- Closes either end of a folded steel case on a bench controller and gives hands a safe edge.
- Datum: centre of the case's outline, at its cut edges; y back, z up, depth inward. The outline is 150 × 52 mm, of 1 mm sheet with 2 mm outer bends.
- The top's rear part is a lid that slides in from behind. Its rear flange stops 2 mm short of the cut edges.
- Fixing points: 3.6 mm hole in the floor at y -65, 10 deep, on a seat raised 0.3 mm; 3.6 mm holes in the rear wall at z ±11.5, 10 deep; upright M3 thread at y -45.5, 7.5 deep, in a tab whose top is at z 20.5.
- Room: bench 5 mm below the case; a rear fitting 15 mm deep; at one end a circuit board 12.5 mm deep, from y -27 to 25, its underside at z -20, with a heat sink flush with its edge.
- Load: 50 N outward at the upper front corner.
- 6,000 a year, both ends together.

At 6,000 a year a mould pays, and making the cap alike at top and bottom lets one moulding fit both ends. The material is flame-retardant ABS, since there is mains inside.

A groove 1.6 mm wide takes the sheet's edges 1.5 mm deep. It runs under a rim 4.5 mm thick, leaving 2.7 mm behind it; under the 2.5 mm centre panel only 0.7 mm would remain. At the rear the groove runs out and flares, so the lid can enter.

Inside, a ledge 12 mm long and 1.5 mm thick stiffens the cap and carries the lugs. Three slides core them. Tapping screws hold the floor and rear lugs; an M3 screw, its head sunk below the lid, goes through a pad into the tab. By moments, 50 N at the corner puts 62 N on that screw: 62 / (3 × 1.5) = 14 MPa on the pad, well within ABS.

The model, in build123d:

```python
"""End cap. Inner face on z = 0, the case's cut edges at z = 1.5, +x to the rear. It is alike at top and bottom, so one moulding serves both ends."""

from build123d import *

DEPTH = 155
SHEET = 1
BEND_R = 1
CASE_D, CASE_H = 150, 52
FRONT, REAR = -CASE_D / 2, CASE_D / 2
STRIP = 25
EAR_W = 9
EAR_DROP = 4.5
CAP_H, CAP_T, CAP_R, CAP_RIM, CAP_SINK, CAP_DRAFT = 58, 4.5, 2.5, 5, 2, 2
GROOVE_DEPTH, GROOVE_PLAY = 1.8, 0.3  # takes the edges of chassis and lid
FLARE, FLARE_L = 1, 4  # lead-in at the grooves' mouths
LEDGE_T, LEDGE_H, LEDGE_DRAFT = 1.5, 12, 0.5
LUG_W, LUG_H, LUG_AXIS, LUG_PILOT, LUG_POCKET = 6.5, 9, 8.5, 2.3, 5.5  # for tapping screws through floor and rear wall
PAD_W, PAD_AXIS, PAD_POCKET = 9.5, 6, 9.3  # for the screw into the tab, its head sunk under the lid
FLOOR_LUG_Y = -65
REAR_LUG_PITCH = 23
M3_COARSE = 3.6
UP = (Align.CENTER, Align.CENTER, Align.MIN)


def lug(wide, high, axis, hole, pocket):
    """A cored block on the cap's ledge for a screw along y, with its outer face on y = 0. A slide forms this face, hole and pocket."""
    with BuildPart(mode=Mode.PRIVATE) as block:
        with BuildSketch(Plane.XY.offset(GROOVE_DEPTH)):
            Rectangle(wide, 2 * high)
        extrude(amount=-LEDGE_H - GROOVE_DEPTH, taper=LEDGE_DRAFT)
        chamfer(block.edges().filter_by(Axis.X).group_by(Axis.Z)[0], 0.8)
        split(bisect_by=Plane.XZ)
    with BuildPart(mode=Mode.PRIVATE) as cores:
        with BuildSketch(Plane.XZ), Locations((0, -GROOVE_PLAY)):
            RectangleRounded(wide - 2 * LEDGE_T, pocket - GROOVE_PLAY, 0.8, align=(Align.CENTER, Align.MAX))
        extrude(amount=high - LEDGE_T, taper=1)
        with Locations(Location((0, 0, -axis), (90, 0, 0))):
            Cylinder(hole / 2, high, align=UP)
    return block.part, cores.part


LEDGE_TOP = CASE_H / 2 - SHEET - GROOVE_PLAY
SCREW_LUG, RAIL_PAD = (LUG_W, LUG_H, LUG_AXIS, LUG_PILOT, LUG_POCKET), (PAD_W, EAR_DROP - GROOVE_PLAY, PAD_AXIS, M3_COARSE, PAD_POCKET)
CAP_LUGS = [entry for s in (-1, 1) for entry in (((FLOOR_LUG_Y, s * LEDGE_TOP), 90 - s * 90, SCREW_LUG),
                                                 ((FRONT + STRIP + EAR_W / 2, s * LEDGE_TOP), 90 - s * 90, RAIL_PAD),
                                                 ((REAR - SHEET, s * REAR_LUG_PITCH / 2), -90, SCREW_LUG))]

groove = SHEET + 2 * GROOVE_PLAY
outer = (CASE_D + 2 * GROOVE_PLAY, CASE_H + 2 * GROOVE_PLAY)
inner = [size - 2 * groove for size in outer]
with BuildPart() as cap:
    with BuildSketch():
        RectangleRounded(DEPTH, CAP_H, CAP_R)
    extrude(amount=CAP_T, taper=CAP_DRAFT)
    with BuildSketch(Plane.XY.offset(CAP_T)):
        RectangleRounded(DEPTH - 2 * CAP_RIM, CAP_H - 2 * CAP_RIM, 1.5)
    extrude(amount=-CAP_SINK, taper=3, mode=Mode.SUBTRACT)
    fillet(cap.edges().group_by(Axis.Z)[-1], 0.4)
    with BuildSketch():
        RectangleRounded(*outer, BEND_R + SHEET)
        RectangleRounded(*inner, BEND_R, mode=Mode.SUBTRACT)
        with Locations((DEPTH / 2, 0)), GridLocations(0, CASE_H - SHEET, 1, 2):  # runs out at the rear for the lid
            Rectangle(2 * CAP_RIM, groove)
            Polygon((-FLARE_L, groove / 2), (-FLARE_L, -groove / 2), (0, -groove / 2 - FLARE), (0, groove / 2 + FLARE), align=None)
    extrude(amount=GROOVE_DEPTH, mode=Mode.SUBTRACT)
    with BuildSketch():  # ledge inside the case, which stiffens the cap
        RectangleRounded(*inner, BEND_R)
    extrude(amount=-LEDGE_H, taper=LEDGE_DRAFT)
    with BuildSketch():
        RectangleRounded(*[size - 2 * LEDGE_T for size in inner], 0.5)
    extrude(amount=-LEDGE_H, taper=-LEDGE_DRAFT, mode=Mode.SUBTRACT)
    for at, angle, sizes in CAP_LUGS:
        block, cores = lug(*sizes)
        add(Location(at, angle) * block)
        add(Location(at, angle) * cores, mode=Mode.SUBTRACT)

result = cap.part
```
